- Job: joins a lamp's tilting shade to one leg of its wall bracket. Distances are from the leg's inner face, along the pivot axis.
- Leg: mild steel strip, 20 x 3 mm. Nothing may show on its outer face.
- Shade bearing: a nylon face, 15 mm across, rubs at 2.5 mm. Behind it are an 8.4 mm bore and, open to one side, a slot 8.4 mm wide and 4 mm deep. The shade slides in sideways along that slot, between legs that mustn't be spread.
- Screw: M4 x 0.7 thumb screw, 5 mm of thread under an 8 mm collar, tightened by fingers. The collar must seat at 6 mm, because that height sets the friction springs. The last two pitches under the collar may not be fully cut.
- Loads: 135 N steady pull from the springs, 14 N across the axis, knocks of 25 N along it (50 N on the shade, shared by two legs).
- The bracket is painted after this part is on.
- 40,000 a year.

Everything has to hold from inside the leg, so this is a short tapped boss, projection welded by a ring 10 mm across and 0.4 mm high. C10C cold heads well and welds to mild steel; at this number heading beats turning.

The 14 mm flange gives the nylon its rubbing face at 2.5 mm. The 8 mm spigot stands 3.5 mm beyond it, so it runs down the 4 mm slot without touching the floor.

The collar must seat before the thread binds. A relief 4.5 mm across and 1.4 mm deep, with a cone below, swallows the two poorly cut pitches. That still leaves 3.35 mm of thread, the screw's chamfered tip included, for 135 N. Even if the weld ring sinks fully, the screw's tip stays 0.6 mm off the leg. Headed corners are rounded 0.2 mm. When the bracket is coated, a plug keeps powder off the thread and the seat.

The model, in FreeCAD:

```python
"""Pivot boss. Its ring is welded to the leg at z = 0; the shade's nylon bearing rubs on the flange, and turns on the spigot."""

import FreeCAD as App
import Part
from FreeCAD import Vector

PIVOT_M, PIVOT_PITCH = 4, 0.7
JOURNAL_D = 8
BOSS_D = 14
BOSS_FLANGE = 2.5
BOSS_L = 6  # as welded it is still 0.6 deeper than the screw is long
RELIEF_D, RELIEF_L = 4.5, 2 * PIVOT_PITCH  # takes the run-out of the screw's thread, so that its collar seats
RING_D, RING_W, RING_H = 10, 1, 0.4  # projection for the weld
HEADED_R = 0.2

flange = Part.makeCylinder(BOSS_D / 2, BOSS_FLANGE - RING_H, Vector(0, 0, RING_H))
spigot = Part.makeCylinder(JOURNAL_D / 2, BOSS_L - BOSS_FLANGE, Vector(0, 0, BOSS_FLANGE))
boss = flange.fuse(spigot)
boss = boss.makeFillet(HEADED_R, [e for e in boss.Edges if isinstance(e.Curve, Part.Circle)])

# the ring sinks a little in the weld, and the legs spring that far
points = [
    Vector(RING_D / 2 + s * w, 0, z)
    for s, w, z in ((-1, RING_W / 2, 0), (1, RING_W / 2, 0), (1, RING_W / 2 + RING_H, RING_H), (-1, RING_W / 2 + RING_H, RING_H))
]
profile = Part.Face(Part.makePolygon(points + points[:1]))
ring = profile.revolve(Vector(0, 0, 0), Vector(0, 0, 1), 360)

# the relief, and its cone down to the thread
relief = Part.makeCylinder(RELIEF_D / 2, RELIEF_L, Vector(0, 0, BOSS_L - RELIEF_L))
cone = Part.makeCone(0, RELIEF_D / 2, RELIEF_D / 2, Vector(0, 0, BOSS_L - RELIEF_L - RELIEF_D / 2))
thread = Part.makeCylinder(PIVOT_M / 2, BOSS_L)

result = boss.fuse(ring).cut(thread).cut(relief).cut(cone)
Part.show(result)
```
